Design the part at the end of a small robot arm's upper link. It holds the elbow servo by its two output horns. Zero is the elbow's axis, with y along it and z toward the shoulder.

- Horns: faces at y ±23, four M2 on a 14 mm circle, and a screw in the middle.
- Link: a round spacer 24 mm across, its end at z 36, with M3 threads at y ±9 and a 12 mm bore.
- Forearm: 24 mm thick and 41 mm wide over its screws. It folds 120° to either side, between the horns' planes.
- Leads: three, 2.8 mm thick, with 10 × 5 mm plugs. They come through the bore and must leave sideways at +y, since the forearm shuts on both faces.
- On the −y side we want two M3 points, 14 mm apart, for a sensor.

The servo stalls at 2.5 N m. 50 a year.

Two horn faces and one end face make a U, which I fold from 2 mm 5052 sheet. The cheeks stand 46 mm apart inside and are 24 mm wide, rounded about the axis like the forearm. In their own plane they are stiff: 2.5 N m gives under 10 MPa.

The web is the soft part, a 2 mm strip across 46 mm. I widen it to 32 mm and fold down a 12 mm skirt on each side. Deeper skirts would meet the forearm: at 120° it passes their edge with under 1 mm to spare.

The web has a 12 × 9 mm slot, so a plug passes beside the other leads, between the two M3 holes. The +y cheek has a 12 mm hole, 23 mm from the axis, for the leads and a grommet; a plug's diagonal is 11.2 mm. The −y cheek has two 4.2 mm holes for clinched M3 nuts. Blue anodise finishes it.

The part in build123d (millimetres):

```python
"""Elbow yoke."""

import math
from build123d import *

SIDES = (1, -1)
CLEAR = {2: 2.2, 2.5: 2.7, 3: 3.4, 4: 4.5, 5: 5.5, 6: 6.6}  # clearance hole for each thread
CLINCH_HOLE = {2.5: 4.2, 3: 4.2, 4: 5.4}  # for self-clinching nuts and standoffs
LEAD_HOLE_D = 12
BRACKET_T = 2
SERVO_W = 24
SERVO_H = 34
HORN_H = 6
HORN_PCD = 14
HORN_EYE = 7
HORN_FACE = SERVO_H / 2 + HORN_H
ELBOW_YOKE = 36
ELBOW_SKIRT = 12
LEAD_SLOT = (12, 9)
SPACER_SCREW_Y = 9
YOKE_SCREWS = [(s * 7, 20) for s in SIDES]  # x and z of the sensor's mounting points, in the cheek at -y
YOKE_PORT = 23


def polar(r, degrees):
    return r * math.cos(math.radians(degrees)), r * math.sin(math.radians(degrees))


def ring_of(r, count, start=0):
    return [polar(r, start + 360 * k / count) for k in range(count)]


def holes(points, d, plane=Plane.XY, depth=None):
    """Round holes in the part being built: right through, or so deep on either side of the plane."""
    with Locations(*[plane.location * Pos(*p) for p in points]):
        Cylinder(d / 2, 2 * (depth or 600), mode=Mode.SUBTRACT)


def outline(points, radius=0):
    """A sketch through the points; each corner is rounded by its third number, or else by radius."""
    area = sum(a[0] * b[1] - a[1] * b[0] for a, b in zip(points, [*points[1:], points[0]]))
    points = points if area > 0 else points[::-1]
    with BuildSketch() as sketch:
        Polygon(*[p[:2] for p in points], align=None)
        for x, y, *own in points:
            if r := (own[0] if own else radius):
                fillet(sketch.vertices().sort_by_distance((x, y, 0))[0], r)
    return sketch.sketch


def mirrored(half):
    """The points of a half outline, and their mirror images about x = 0."""
    return [*half, *[(-p[0], *p[1:]) for p in half[::-1]]]


def bent(points, t, r=None):
    """Section of bent sheet whose right-hand face follows the points; r is the inside radius, t if not given."""
    r, points = r or t, [Vector(*p) for p in points]
    ways = [(b - a).normalized() for a, b in zip(points, points[1:])]
    right, left = [], []
    for p, a, b in zip(points, [ways[0], *ways], [*ways, ways[-1]]):
        q, turn = p + Vector(0, 0, 1).cross(a + b) * (t / (1 + a.dot(b))), a.cross(b).Z
        radii = (0, 0) if abs(turn) < 1e-9 else (r + t, r) if turn > 0 else (r, r + t)
        right.append((p.X, p.Y, radii[0]))
        left.append((q.X, q.Y, radii[1]))
    return outline(right + left[::-1])


HORN_HOLES = ring_of(HORN_PCD / 2, 4, 45)
SPACER_SCREWS = [(0, s * SPACER_SCREW_Y) for s in SIDES]
YOKE_HALF = HORN_FACE + BRACKET_T


def cheek(width, length):
    """Side view of a yoke that is rounded about its axis and runs up z."""
    with BuildSketch(Plane.XZ) as side:
        Circle(width / 2)
        Rectangle(width, length, align=(Align.CENTER, Align.MIN))
    return side.sketch


def horn_pattern():
    holes(HORN_HOLES, CLEAR[2], Plane.XZ)
    holes([(0, 0)], HORN_EYE, Plane.XZ)


def spacer_pattern(z):
    holes(SPACER_SCREWS, CLEAR[3], Plane.XY.offset(z), 2 * BRACKET_T)
    extrude(Plane.XY.offset(z) * outline(mirrored([(LEAD_SLOT[0] / 2, s * LEAD_SLOT[1] / 2) for s in SIDES]), 2), amount=2 * BRACKET_T, both=True, mode=Mode.SUBTRACT)


half, bend = SERVO_W / 2, 2 * BRACKET_T
with BuildPart() as yoke:
    extrude(Plane.YZ * bent(mirrored([(YOKE_HALF, -half), (YOKE_HALF, ELBOW_YOKE)]), BRACKET_T), amount=half, both=True)
    extrude(cheek(SERVO_W, ELBOW_YOKE), amount=YOKE_HALF, both=True, mode=Mode.INTERSECT)
    extrude(Plane.XZ * bent(mirrored([(half + bend, ELBOW_YOKE - ELBOW_SKIRT), (half + bend, ELBOW_YOKE)]), BRACKET_T), amount=YOKE_HALF - bend - 1, both=True)  # stiffening skirts
    horn_pattern()
    spacer_pattern(ELBOW_YOKE)
    holes(YOKE_SCREWS, CLINCH_HOLE[3], Plane.XZ.offset(YOKE_HALF), 2 * BRACKET_T)
    holes([(0, YOKE_PORT)], LEAD_HOLE_D, Plane.XZ.offset(-YOKE_HALF), 2 * BRACKET_T)

result = yoke.part
```
